- Roof, side walls and door rim of an outdoor air sampler's case; 300 a year.
- Datum: centre of the footprint at the underside; x across, y to the door, z up, in mm.
- Closes over a floor-and-back piece 453 wide, 305 deep and 404 high. Its door sill, 38 high, stands between the side lips; its front corners are cut away for them beyond x ±210 and y 148.5.
- Door seal, 8 wide, presses on the rim; its outer edges are at x ±224 and z 401.
- Roof: a 31.75 tube passes at (−120, 27); four M6 screws at 105 x 78 around it carry the filter clamp.
- Side at −x: M5 screws at y −118, z 276.5 and 371.5; and at y −12 and 66, z 145.
- Both sides: M6 handle studs at y −107 and 7, z 264, loaded with 270 N upwards per side, 57 out, and backed inside each wall by an aluminium plate 46 high, 138 long and 3 thick, from z 224 to 270; M4 studs at y 135, z 193 and 225; M3 screws at y 112, z 260 and 274.
- Rain, sun, −20 to 45 °C. People carry it, so mass counts.

Rain stands on the roof, so I want no seam across it. Roof and both sides are one 2 mm sheet of 5052 aluminium, laser-cut and folded; it bends at a 2 mm inside radius and weighs a third of the same sheet in steel.

The rim is three lips, folded before the sides. They reach 18 mm in from the outside, so the seal lies wholly on flat metal: along the sides its outer edge is 0.5 mm inside the bend and its inner edge 5.5 mm from the lip's end. The lips meet in 0.6 mm mitres at the upper corners. These are welded shut, and so is the 5 mm square relief at the outer end of each, which would let rain in outside the seal. The back edge stays plain for welding to the floor-and-back piece.

The tube gets a 33 mm hole, 0.6 mm clear all round. The M5 screws at z 145 get 6.6 mm holes, so the clamp's lower end can find its place after the roof screws are in. All holes are cut flat, and the case is powder-coated after welding.

CAD program (CadQuery, mm):

```python
"""Cabinet."""

import cadquery as cq

SIDES = (-1, 1)
WIDTH, DEPTH, HEIGHT, SHEET = 457, 305, 406, 2
BEND = 2 * SHEET  # what a bend takes of each leg
OUT_X, OUT_Y = WIDTH / 2, DEPTH / 2
LIP = 18
HANDLE_Y = -50
HANDLE_Z = 264
HANDLE_SPAN = 114
STAY_Y = 112
STAY_Z = 267
STAY_PITCH = 14
HOOK_Y = 135
HOOK_Z = 209
HOOK_PITCH = 32
TRAP_Y = -118
TRAP_Z = 324
TRAP_PITCH = 95
CLAMP_X, CLAMP_Y, ROOF_PITCH, SIDE_PITCH = -120, 27, (105, 78), 78
PLATE_T = 12
BASE_Z = 139


def hood(width, height, radius):
    """Block with its two top edges along y rounded."""
    return (
        cq.Workplane("XY", origin=(0, -BEND / 2, 0))
        .box(width, DEPTH - BEND, height, centered=(True, True, False))
        .edges("|Y and >Z")
        .fillet(radius)
    )


def side_holes(points, d):
    """Drills through both side walls, at (y, z) points."""
    return cq.Workplane("YZ").pushPoints(points).circle(d / 2).extrude(OUT_X + 1, both=True)


def left_holes(points, d):
    """Drills through the left wall only, at (y, z) points."""
    return cq.Workplane("YZ", origin=(-OUT_X, 0, 0)).pushPoints(points).circle(d / 2).extrude(3)


POSTS = [(HANDLE_Y + k * HANDLE_SPAN / 2, HANDLE_Z) for k in SIDES]
STAY_SCREWS = [(STAY_Y, STAY_Z + k * STAY_PITCH / 2) for k in SIDES]
HOOK_STUDS = [(HOOK_Y, HOOK_Z + k * HOOK_PITCH / 2) for k in SIDES]
BASE_SCREWS = [(CLAMP_Y + s * SIDE_PITCH / 2, BASE_Z + PLATE_T / 2) for s in SIDES]
TRAP_SCREWS = [(TRAP_Y, TRAP_Z + s * TRAP_PITCH / 2) for s in SIDES]

# roof and side walls, bent from one sheet
body = hood(WIDTH, HEIGHT, BEND).cut(hood(WIDTH - 2 * SHEET, HEIGHT - SHEET, SHEET))

# lips of the side walls
side_lip = (
    cq.Workplane("XY")
    .moveTo(OUT_X, OUT_Y - 10)
    .lineTo(OUT_X, OUT_Y - BEND)
    .tangentArcPoint((-BEND, BEND))
    .lineTo(OUT_X - LIP, OUT_Y)
    .lineTo(OUT_X - LIP, OUT_Y - SHEET)
    .lineTo(OUT_X - BEND, OUT_Y - SHEET)
    .tangentArcPoint((SHEET, -SHEET))
    .lineTo(OUT_X - SHEET, OUT_Y - 10)
    .close()
    .extrude(HEIGHT - BEND - 1)
)
body = body.union(side_lip).union(side_lip.mirror("YZ"))

# lip of the roof
roof_lip = (
    cq.Workplane("YZ")
    .moveTo(OUT_Y - 10, HEIGHT)
    .lineTo(OUT_Y - BEND, HEIGHT)
    .tangentArcPoint((BEND, -BEND))
    .lineTo(OUT_Y, HEIGHT - LIP)
    .lineTo(OUT_Y - SHEET, HEIGHT - LIP)
    .lineTo(OUT_Y - SHEET, HEIGHT - BEND)
    .tangentArcPoint((-SHEET, SHEET))
    .lineTo(OUT_Y - 10, HEIGHT - SHEET)
    .close()
    .extrude(OUT_X - BEND - 1, both=True)
)
body = body.union(roof_lip)

for s in SIDES:
    mitre = (
        cq.Workplane("XY")
        .box(3 * LIP, SHEET, 0.6)
        .rotate((0, 0, 0), (0, 1, 0), -45 * s)
        .translate((s * OUT_X, OUT_Y - SHEET / 2, HEIGHT))
    )
    body = body.cut(mitre)  # mitres

roof = cq.Workplane("XY", origin=(CLAMP_X, CLAMP_Y, HEIGHT))
body = body.cut(roof.circle(33 / 2).extrude(-3))
body = body.cut(roof.rarray(*ROOF_PITCH, 2, 2).circle(6.6 / 2).extrude(-3))

result = (
    body.cut(left_holes(TRAP_SCREWS, 5.5))
    .cut(left_holes(BASE_SCREWS, 6.6))
    .cut(side_holes(POSTS, 6.6))
    .cut(side_holes(STAY_SCREWS, 3.4))
    .cut(side_holes(HOOK_STUDS, 4))
)
```
